- Joins one rear leg of a spraying drone's skid to the underside of its frame.
- Datum: the point where the leg's axis meets that flat underside.
- The leg is a 25 mm tube with a 2 mm wall that ends 14 mm short of the datum. It points down, 7.1 degrees outboard and 2.1 degrees rearward of square to the underside.
- The tube has a 5.2 mm cross hole, fore and aft, 34 mm from the datum.
- The frame has four M5 threads, 27 and 45 mm inboard of the datum and 12 mm to either side, fore and aft.
- Worst load: the full drone, 97.5 kg, lands at 2 g on one skid. That is 960 N up this leg.
- Mud, washing and crop chemicals. 30,000 a year.

The leg meets the frame at a compound angle, which is awkward to weld or bend but free in a casting. I die-cast the bracket in A380 as a socket on a slanted 5 mm flange.

The socket reaches 52 mm down the leg and is bored to 25.2 mm for its last 38 mm. Above that the narrower cast bore leaves a step about 1.2 mm wide for the tube's end. The landing force goes into this step, at 960 / 87 = 11 MPa, and not into the cross bolt, which only keeps the leg in.

The flange is 77 by 44 mm and runs 22 mm outboard of the leg's axis. The upward push therefore falls within it and presses it onto the frame, and the four screws are left with the sideways loads. A gusset ties the socket to the screwed end; its draft thins it from 5.4 mm at the flange to 4.3 mm at its top. The socket's wall is 3.9 mm at its mouth, and the outside drafts by 1 degree.

The model, in CadQuery:

```python
"""Rear leg bracket A. The origin is the datum; z runs down the leg, x inboard and y forward."""

import math
import cadquery as cq

CHASSIS_SLOPE = 9
FRAME_DRAFT = 2
LEG_D = 25
LEG_SPLAY = 7.3
LEG_LEAN = 13
SOCKET_D, SOCKET_LENGTH, LEG_FLANGE, LEG_STOP, LEG_BOLT = 33, 52, 5, 14, 34
LEG_PLATE, LEG_SCREWS = (-55, 22, -22, 22), [(x, y) for x in (-27, -45) for y in (-12, 12)]


def sin(degrees):
    return math.sin(math.radians(degrees))


def cos(degrees):
    return math.cos(math.radians(degrees))


def tan(degrees):
    return math.tan(math.radians(degrees))


# a frame's underside: z points down, y away from the tank
FLOOR_SLOPE = CHASSIS_SLOPE + FRAME_DRAFT
FLOOR = cq.Plane((0, 0, 0), (-1, 0, 0), (0, sin(FLOOR_SLOPE), -cos(FLOOR_SLOPE)))
LEG_TOP = cq.Location((0, 0, 0), (0, 1, 0), LEG_SPLAY) * cq.Location((0, 0, 0), (1, 0, 0), LEG_LEAN + 180)


def plate_outline(face, inset=0):
    x0, x1, y0, y1 = LEG_PLATE
    wire = (
        cq.Workplane(face)
        .center((x0 + x1) / 2, (y0 + y1) / 2)
        .rect(x1 - x0 - 2 * inset, y1 - y0 - 2 * inset)
        .val()
    )
    return wire.fillet2D(12 - inset, wire.Vertices())


def make_leg_bracket():
    """A socket along the leg, on a slanted flange that is screwed under the frame."""
    face = cq.Plane(LEG_TOP.inverse * FLOOR.location)
    heel = face.toWorldCoords((0, 0, SOCKET_LENGTH / 2))
    toe = face.toWorldCoords((LEG_PLATE[0] + 4, 0, LEG_FLANGE - 1))
    inward = cq.Plane((heel.x, heel.y, 0), (toe.x - heel.x, toe.y - heel.y, 0), (0, 0, 1))
    reach = math.hypot(toe.x - heel.x, toe.y - heel.y)

    gusset_side = (
        cq.Workplane("XZ")
        .polyline([(5, 0), (reach, toe.z - 6), (reach, toe.z - 1), (5, SOCKET_LENGTH - 10)])
        .close()
        .extrude(5, both=True)
    )
    gusset = (
        cq.Workplane("XY", origin=(0, 0, -16))
        .center((reach + 5) / 2, 0)
        .rect(reach + 5, 6)
        .extrude(SOCKET_LENGTH + 16, taper=1)
        .intersect(gusset_side)
    )

    socket = (
        cq.Workplane("XZ")
        .polyline([
            (0, -12),
            (SOCKET_D / 2 + (SOCKET_LENGTH + 12) * tan(1), -12),
            (SOCKET_D / 2, SOCKET_LENGTH),
            (0, SOCKET_LENGTH),
        ])
        .close()
        .revolve(360, (0, 0, 0), (0, 1, 0))
        .faces(">Z")
        .edges()
        .fillet(1)
    )

    above_face = cq.Workplane(face).workplane(offset=1).rect(300, 300).extrude(200)
    plate = cq.Solid.makeLoft(
        [
            plate_outline(face),
            plate_outline(face, 0.15).translate(cq.Vector(0, 0, LEG_FLANGE / face.zDir.z)),
        ],
        True,
    )

    bore_r = (LEG_D - 0.6) / 2
    stop_r = (LEG_D + 0.2) / 2
    bore = (
        cq.Workplane("XZ")
        .polyline([
            (0, -12),
            (bore_r - (SOCKET_LENGTH + 12) * tan(1.3), -12),
            (bore_r - (SOCKET_LENGTH - LEG_STOP) * tan(1.3), LEG_STOP),
            (stop_r, LEG_STOP),
            (stop_r, SOCKET_LENGTH),
            (0, SOCKET_LENGTH),
        ])
        .close()
        .revolve(360, (0, 0, 0), (0, 1, 0))
    )

    screws = (
        cq.Workplane(face)
        .workplane(offset=-0.5)
        .pushPoints(LEG_SCREWS)
        .circle(5.5 / 2)
        .extrude(LEG_FLANGE + 1)
    )
    bolt = cq.Workplane("XZ", origin=(0, 0, LEG_BOLT)).circle(5.2 / 2).extrude(18, both=True)

    return (
        socket.union(cq.Workplane(obj=gusset.val().moved(inward.location)))
        .intersect(above_face)
        .union(cq.Workplane(obj=plate))
        .cut(bore)
        .cut(screws)
        .cut(bolt)
    )


result = make_leg_bracket()
```
